Part wanted: the fork from which a drone's camera hangs and tilts by hand, from level to straight down. Quantity 100,000 a year.

Datum: middle of the tilt axis; x along the axis, y aft, z up, in mm.
- Above: a plate with two screw posts at x = ±11, y = 0, their faces at z = 27.6, for 1.7 mm thread-forming screws from below.
- Camera: a body whose top and back sweep a radius of 23.7 about the axis. Its two pivot bosses are 11 across, end at x = ±22.8 and have 4.2 bores. Each bore holds a 4 x 1 O-ring at x = ±20, which gives the friction.
- The camera's halves close round the pivots from front and rear.
- Stops: from x = ±21.55 outward a quarter of each boss is cut away. Its faces arrive at y = 0 when the camera is level, and at y = 1.5 when it looks down.
- A finger may push with 5 N, in any direction, on the lens, 29.4 from the axis.

The worst push is sideways on the lens while it looks down. It bends one arm and puts about 170 N mm on the bridge at its screw hole. There the section is 8 mm net by 2.1 mm, a modulus of 5.9 mm³, so the stress is 29 MPa, which ABS carries briefly.

The yoke is a 10 mm wide arch, 2.1 mm thick at the bridge and 1.5 at the tips. The bridge's underside is 25.5 mm above the axis and clears the camera by 1.8. The arms stand 0.2 mm off the bosses.

Pivots 4 mm across reach in to x = ±18, past the O-rings. Because the camera closes round them, the arms needn't be spread.

A peg 1.5 mm thick at each pivot reaches 5.2 above the axis and stands in the cut quarter, between the two stop faces. At the stop each peg takes about 20 N.

The mould parts along the middle of the arch, with a slide for the screw holes.

The part in build123d (millimetres):

```python
"""Yoke. Here the tilt axis lies at z = 53 (CAMERA_Z), not at 0; x and y are the brief's."""

import math
from functools import cache
from build123d import *

DRAFT = 1.0
SMALL_HOLE = 2.0
CAMERA_Z = 53
EGG_FRONT = [(0, 21.5), (8, 20.7), (16, 17.8), (22, 14)]  # along the line of sight, radius
PIVOT_D, PIVOT_BOSS_R, PIVOT_FACE, PIVOT_END, PEG = 4, 5.5, 22.8, 18, 1.5
YOKE_TOP, YOKE_THICK, YOKE_TIP, YOKE_WIDTH, YOKE_SCREWS = 80.6, 2.1, 1.5, 10, 22


def lean(height, angle=DRAFT):
    return abs(height) * math.tan(math.radians(angle))


def both_sides(places):
    return [(side * x, y) for x, y in places for side in (-1, 1)]


def pad(sketch, start, end, draft=DRAFT, mode=Mode.ADD, at=None):
    """Extrudes a sketch from one height to another; it narrows on the way by the draft."""
    solids = []
    for face in sketch.faces():
        face = face if face.normal_at().Z > 0 else -face
        if end < start:
            face = -face.mirror(Plane.XZ) if face.mirror(Plane.XZ).normal_at().Z < 0 else face.mirror(Plane.XZ)
        rising = Solid.extrude_taper(face, (0, 0, abs(end - start)), draft) if draft else Solid.extrude(face, (0, 0, abs(end - start)))
        solids.append(Pos(0, 0, start) * Rot(180 * (end < start), 0, 0) * rising)
    add([place * solid for place in at or [Location()] for solid in solids], mode=mode)


def hole(places, mouth, end, d, lead=0.0, mode=Mode.SUBTRACT, draft=0.0):
    """Round holes, with a lead-in chamfer at the mouth; deep ones narrow toward their end by the draft."""
    way = math.copysign(1, end - mouth)
    chamfer = [(d / 2, mouth + way * lead)] if lead else []
    drill = Solid.revolve(Plane.XZ * profile((0, mouth), (d / 2 + lead, mouth), *chamfer, (d / 2 - lean(end - mouth, draft), end), (0, end)), 360, Axis.Z)
    add([Pos(x, y) * drill for x, y in places], mode=mode)


def profile(*outline):
    """A face bounded by straight lines between corners; a list of three corners is an arc, a longer one a spline."""
    runs = [[Vector(*p) for p in (item if isinstance(item, list) else [item])] for item in outline]
    edges = []
    for run, following in zip(runs, runs[1:] + runs[:1]):
        if len(run) > 1:
            edges.append(Edge.make_three_point_arc(*run) if len(run) == 3 else Edge.make_spline(run))
        if (run[-1] - following[0]).length > 1e-6:
            edges.append(Edge.make_line(run[-1], following[0]))
    face = Face(Wire(edges))
    return face if face.normal_at().Z > 0 else -face


def oblong(x0, x1, y0, y1, radius=0.0):
    with BuildSketch(mode=Mode.PRIVATE) as sketch:
        with Locations(((x0 + x1) / 2, (y0 + y1) / 2)):
            RectangleRounded(abs(x1 - x0), abs(y1 - y0), radius) if radius else Rectangle(abs(x1 - x0), abs(y1 - y0))
    return sketch.sketch


@cache
def make_yoke():
    inside, under, tip = PIVOT_FACE + 0.2, YOKE_TOP - YOKE_THICK, CAMERA_Z - 5.5
    outside, along_y = inside + YOKE_TIP, [Plane.XZ.location]
    below = lambda *points: [(x, YOKE_TOP - drop) for x, drop in points]
    half = [below((15.5, 0), (19.4, 1.3), (21.7, 4.5)), [*below((21.7, 4.5), (23.9, 13.5)), (outside, CAMERA_Z + 5.6)], (outside, tip), (inside, tip),
            [(inside, CAMERA_Z + 5.6), *below((22.1, 13.7), (19.8, 5.2))], below((19.8, 5.2), (18.2, 2.9), (15.5, YOKE_THICK))]
    other = [[(-x, z) for x, z in item[::-1]] if isinstance(item, list) else (-item[0], item[1]) for item in half[::-1]]
    with BuildPart() as yoke:
        for side in (-1, 1):
            pad(profile(*half, *other), 0, side * YOKE_WIDTH / 2, 0.8, at=along_y)
            extrude(Plane.YZ * profile((side * 0.8, tip - 0.1), (side * (YOKE_WIDTH / 2 + 0.2), CAMERA_Z), (side * YOKE_WIDTH, tip - 0.1)), 30, both=True, mode=Mode.SUBTRACT)
        for side in (-1, 1):  # pivots and the pegs that end the tilt
            add(Solid.make_cylinder(PIVOT_D / 2, inside + 0.5 - PIVOT_END, Plane((side * PIVOT_END, 0, CAMERA_Z), z_dir=(side, 0, 0))))
            pad(oblong(side * (EGG_FRONT[0][1] + 0.3), side * (inside + 0.5), 0, PEG), CAMERA_Z, CAMERA_Z + PIVOT_BOSS_R - 0.3, 0)
        hole(both_sides([(YOKE_SCREWS / 2, 0)]), YOKE_TOP, under, SMALL_HOLE)
    return yoke.part


result = make_yoke()
```
